- The right-hand landing gear of a 107 kg spraying drone: it links two mounts under the frame to two rubber feet.
- Datum: the ground under the aircraft's middle; x to the right, y to the tail, z up.
- Front socket: axis through (176, -291, 586), running down 10.5° outward and 19° forward. Rear socket: through (187, 315, 449), 3° outward and 4° back. Both have a 28.1 mm bore, a floor 10 mm down the axis, and three M4 screws at 19, 28 and 36 mm, the middle one from the opposite side. Seen from above, the other two come from inboard, turned 24° forward at the front socket and 56° forward at the rear.
- Feet: stretched on a 28 mm round, centred at (281, -291) and (252, 249), axis 22 mm above ground.
- Crossbar clamps grip at (223, -374, 345) and (202, 341, 301).
- Landing: 525 N on each foot.
- Often damaged, so it should be cheap to replace.
- 2,000 a year.

Sockets, clamps and feet all take a 28 mm round, so legs and runner can be one bent tube. There are no welds to crack or to soften the alloy, and a spare is a single piece.

The legs run out to heels at y = -441 and 399, measured to the tube's axis, and the runner comes back to the feet. A landing bends both heels alike, by 525 x 0.15 = 79 N m. A 28 x 2 mm tube has 992 mm³, which gives 79 MPa; 6061-T6 yields at about 240.

The heels are bent to 110 mm and the other bends to 80 mm, nearly three tube diameters. T6 would crack at that, so the tube is bent in the softer T4 temper and then aged to T6. Between the feet the runner arches up to 141 mm. The rear leg has a knee at 352 mm, where it turns from the socket's direction to the slant that reaches the clamp.

Three 4.5 mm holes at each end let the mounts' screws pin the wall.

CAD program (CadQuery, mm):

```python
"""Skid right. Here x points to the aircraft's left, so the brief's x values change sign."""

import math
import cadquery as cq

X = cq.Vector(1, 0, 0)
Z = cq.Vector(0, 0, 1)
FRAME_Z, FRAME_SLOPE = 556, 13
PIN_X, PIN_Y, PIN_LEAN = 253, 300, 6
PIN_RISE = PIN_Y * math.tan(math.radians(FRAME_SLOPE))
FORK_H = 79
SKID_D, SKID_WALL, LEG_SPLAY, LEG_RAKE, KNEE_WAY, KNEE_Z, SKID_Z, ARCH_Z = 28, 2, 10.5, (-19, 21), (3, 4), 352, 22, 141
ARCH = [(279, -222, SKID_Z), (250, -120, ARCH_Z), (238, 88, ARCH_Z), (250, 186, SKID_Z)]
HEEL_R, ARCH_R = 110, 80
SOCKET_STOP = 10
SOCKET_SCREWS = [(1, -19), (1, -36), (-1, -28)]
ARMS = [(-1, -1), (1, -1), (1, 1), (-1, 1)]  # side and end of motors 1 to 4


def turn(axis, angle):
    return cq.Location(cq.Vector(0, 0, 0), axis, angle)


HINGES = [cq.Location(cq.Vector(s * PIN_X, e * PIN_Y, FRAME_Z - e * PIN_RISE)) * turn(X, PIN_LEAN) for s, e in ARMS]
CORNERS = [at * turn(X, 90 - 90 * e) for at, (s, e) in zip(HINGES, ARMS)]


def spot(at, x=0, y=0, z=0):
    return cq.Vector(*(at * cq.Location(cq.Vector(x, y, z))).toTuple()[0])


def way(at, direction=Z):
    return spot(at, *direction.toTuple()) - spot(at)


def leg_way(splay, rake):
    return way(turn(X, rake) * turn(cq.Vector(0, 1, 0), -splay), Z * -1)


def at_height(point, direction, z):
    return point + direction * ((z - point.z) / direction.z)


def handed(v, side):
    return cq.Vector(side * v.x, v.y, v.z)


LEG_TOPS = [spot(CORNERS[1], -77, -5, FORK_H / 2), spot(CORNERS[2], -66, 11, -FORK_H / 2)]
TOP_WAYS = [leg_way(LEG_SPLAY, LEG_RAKE[0]), leg_way(*KNEE_WAY)]
LEGS = [(LEG_TOPS[0], TOP_WAYS[0]), (at_height(LEG_TOPS[1], TOP_WAYS[1], KNEE_Z), leg_way(LEG_SPLAY, LEG_RAKE[1]))]
SKID_POINTS = [LEG_TOPS[0] + TOP_WAYS[0] * SOCKET_STOP, at_height(*LEGS[0], SKID_Z), *[cq.Vector(*p) for p in ARCH],
               at_height(*LEGS[1], SKID_Z), LEGS[1][0], LEG_TOPS[1] + TOP_WAYS[1] * SOCKET_STOP]
SKID_RADII = [HEEL_R, ARCH_R, ARCH_R, ARCH_R, ARCH_R, HEEL_R, ARCH_R]

side = -1

points = [handed(p, side) for p in SKID_POINTS]
edges = []
last = points[0]
for a, b, c, r in zip(points, points[1:], points[2:], SKID_RADII):
    into, out = (b - a).normalized(), (c - b).normalized()
    reach = r * math.tan(into.getAngle(out) / 2)
    start, end = b - into * reach, b + out * reach
    edges += [cq.Edge.makeLine(last, start), cq.Edge.makeTangentArc(start, into, end)]
    last = end
edges.append(cq.Edge.makeLine(last, points[-1]))
path = cq.Wire.assembleEdges(edges)

result = (
    cq.Workplane(cq.Plane(origin=points[0], normal=points[1] - points[0]))
    .circle(SKID_D / 2)
    .circle(SKID_D / 2 - SKID_WALL)
    .sweep(path)
)

# screw holes through one wall of the tube, in both sockets
for top, w in zip(LEG_TOPS, TOP_WAYS):
    up = handed(w * -1, side)
    mount = cq.Plane(origin=handed(top, side), xDir=up.cross(way(HINGES[0])), normal=up)
    for s, z in SOCKET_SCREWS:
        at = mount.toWorldCoords((s * (SKID_D / 2 + 1), 0, z))
        screw = cq.Workplane(cq.Plane(origin=at, normal=mount.xDir * -s)).circle(4.5 / 2).extrude(SKID_WALL + 4)
        result = result.cut(screw)
```
